A welding positioner turns on a floor plate. A clear guard skirt hangs from it and sweeps round the plate, and its inner edge is cut back to pass the drive motor. This fixed part fills most of the room left between plate and skirt when the positioner stands at a station.

- Coordinates: distance from the turning axis, height above the floor.
- Floor plate: straight vertical edge at 450 mm, from 0 to 40 mm high. The part is welded to it.
- Skirt's inner edge: from (590, 60) up to (505, 225), then level inward to (400, 225). It sweeps past on every change, and sags and swings a little.
- The part must not touch the floor, which is uneven.
- It must stand a 300 N kick square to its face.
- Edges within reach of shins must not cut.
- Needed: 60 a year.

The free edge copies the skirt's, moved 15 mm inward and 15 mm down. That leaves about 20 mm measured square to the slope, and 15 mm at the top: enough for a swinging sheet, too little for a foot. So the outline runs from the plate's edge out to 575 mm, up to 45, slopes back to (490, 210) and returns to 450. The lower edge is 5 mm off the floor.

Only 35 mm of height meets the floor plate, so that line decides the thickness. A kick at the outer end gives 300 × 125 = 37.5 N m on 35 × 10² / 6 = 583 mm³, or 64 MPa. A kick near the top twists the same section to about 59 MPa of shear. S235 at 10 mm carries both.

It is a flat piece, laser-cut. The free corners have 10 mm radii, and tumbling takes the sharpness off the edges before welding.

The part in CadQuery (millimetres):

```python
"""Bed fin."""

import cadquery as cq

SKIM = 2  # milled off the mounting faces of the weldments after welding
BED = (840, 900)
TABLE_TOP = 310
BEAM_PLATE = 10
SOLE_Z = TABLE_TOP - SKIM
SKIRT_Z = 60
SKIRT_PLAY = 6
SKIRT_CUT = [(590, SKIRT_Z), (505, 225), (400, 225), (375, SOLE_Z - SKIRT_PLAY)]  # x, y: the skirt's inner edge passes floor cables, swap motor and stops
FIN_GAP = 15


def make_bed_fin():
    """Welded to the bed's edge, it fills the room that a skirt leaves for the swap motor. x runs outward from the swap axis, y up.."""
    (toe, low), (tip, high) = SKIRT_CUT[:2]
    side = [(BED[1] / 2, 5), (toe - FIN_GAP, 5), (toe - FIN_GAP, low - FIN_GAP), (tip - FIN_GAP, high - FIN_GAP), (BED[1] / 2, high - FIN_GAP)]
    return (
        cq.Workplane("XY")
        .polyline(side)
        .close()
        .extrude(BEAM_PLATE)
        .edges("|Z and (>X or >Y)")
        .fillet(10)
    )


result = make_bed_fin()
```
